The hub turns a soldering robot's vertical shaft while the shaft slides through it. Measure z up from the head cover's lower edge, on the shaft's axis.

A 16 mm splined shaft passes right through. Its nut, 31 mm outside and 50 mm long, stands at z 53 to 103 and has a keyway 4.2 mm wide from z 78 to 94; it must neither turn nor slide in the hub. Two 6805 bearings (bore 25) fill z 9 to 30 with their spacer. A belt pulley, bore 25, follows up to z 49. An M25 × 1 bearing nut, 6 mm long, closes the stack from below.

The belt gives 1.8 N·m at most. Rotation is ±150° and must end 2° further, against a fixed 5 mm pin at radius 25 that reaches down to z 96. At mid-travel the nut's keyway stands 57° clockwise from that pin, seen from above. A fixed sensor in the same direction as the pin reads a 3 mm flag at z 69, radius 30, at one end stop. The fixed block above starts at z 104. 120 a year.

Bearings, pulley and spline nut must share one axis, so I turn the hub in one piece from 6061 bar, with bearing seats and thread in one chucking. The nut's bore opens at the other end, so it is bored in a second chucking, with the bearing seats held in soft jaws that were bored in place.

The neck is 25 mm and runs from z 3 to a shoulder at z 49. The bearing nut pulls the whole stack against that shoulder. The neck's 18 mm bore clears the shaft by 1 mm all round. Its 3.5 mm wall sees 0.8 MPa of shear at 1.8 N·m, so aluminium is enough.

Above the shoulder the hub is 40 mm across and bored 31 mm for the spline nut, leaving a 4.5 mm wall for an M4 set screw, which enters the keyway at z 86. It must be tightened onto the keyway's floor: the keyway is 16 mm long, so a screw that merely enters it would let the nut slide up 6 mm. The hub ends at z 103, 1 mm below the fixed block.

Three press holes take 3 mm pins. Two at z 98 stand 161° either side of mid-travel: 152° of turn plus 9° for the pins' own thickness. The flag's hole at z 69 stands at 152°.

CAD program (build123d, mm):

```python
"""Spline hub."""

import math
from build123d import *

def grid(first, second):
    return [(a, b) for a in first for b in second]


def pair(half, middle=0):
    return (middle - half, middle + half)


BEARINGS = {"685": (5, 6.9, 11, 5), "688": (8, 10.6, 16, 5), "608": (8, 12.5, 22, 7), "6001": (12, 17.1, 28, 8), "6805": (25, 28.8, 37, 7)}  # bore, inner ring, outside, width
PIN_D = 3
PRESS = 0.02
LEAD_IN = 0.4
DOWEL_D = 5
SHAFT_D = 16
SPLINE_D = 31
SPLINE_Z = (53, 103)
HOUSING_Z = (9, 30)
R_PULLEY_TOP = 49
R_HOME_Z = 69
R_SET_Z = 86
R_TURN, R_OVERTRAVEL, R_POSE, R_STOP_Y, R_STOP_Z = 300, 2, 33, 25, 98
R_END, R_STOP_HALF = R_TURN / 2 + R_OVERTRAVEL, round(math.degrees(math.asin((DOWEL_D + PIN_D) / 2 / R_STOP_Y)))
HUB_PINS = [(90 + R_END - R_POSE, R_HOME_Z)] + grid(pair(R_END + R_STOP_HALF, 90 - R_POSE), [R_STOP_Z])
WAYS = {"+X": (1, 0, 0), "-X": (-1, 0, 0), "+Y": (0, 1, 0), "-Y": (0, -1, 0), "+Z": (0, 0, 1), "-Z": (0, 0, -1)}
CUT = Mode.SUBTRACT
DOWN = (Align.CENTER, Align.CENTER, Align.MAX)


def seats(way, level, points):
    """Places on the face that looks along way and lies at level. Points give the other two coordinates, in the order x, y, z."""
    k = "XYZ".index(way[1])
    return [Location(Plane((*p[:k], level, *p[k:]), x_dir=(0, 1, 0) if k == 0 else (1, 0, 0), z_dir=WAYS[way])) for p in points]


def hub_pins(radius):
    return [Rot(Z=angle) * seats("+X", radius, [(0, z)])[0] for angle, z in HUB_PINS]


def bore(places, d, depth):
    with Locations(*places):
        Cylinder(d / 2, depth, align=DOWN, mode=CUT)


def turned(profile, mode=Mode.ADD, place=Location()):
    """A profile of (diameter, z) revolved about z; a third number rounds that corner."""
    with BuildSketch(Plane.XZ) as half:
        Polygon(*[(p[0] / 2, p[1]) for p in profile], align=None)
        for d, z, radius in [p for p in profile if len(p) == 3]:
            fillet(half.vertices().sort_by_distance((d / 2, z, 0))[0], radius)
    revolve(half.sketch.moved(place), Axis.Z.located(place), mode=mode)


(floor, top), neck, c = SPLINE_Z, BEARINGS["6805"][0], LEAD_IN
end, outside, way = HOUSING_Z[0] - 6, 40, SHAFT_D + 2
with BuildPart() as hub:
    turned([(way, end), (neck - 2 * c, end), (neck, end + c), (neck, R_PULLEY_TOP), (outside, R_PULLEY_TOP), (outside, top), (SPLINE_D + 2 * c, top), (SPLINE_D, top - c), (SPLINE_D, floor), (way, floor)])
    bore(seats("+X", outside / 2, [(0, R_SET_Z)]), 4, 6)
    bore(hub_pins(outside / 2), PIN_D - PRESS, 6)

result = hub.part
```
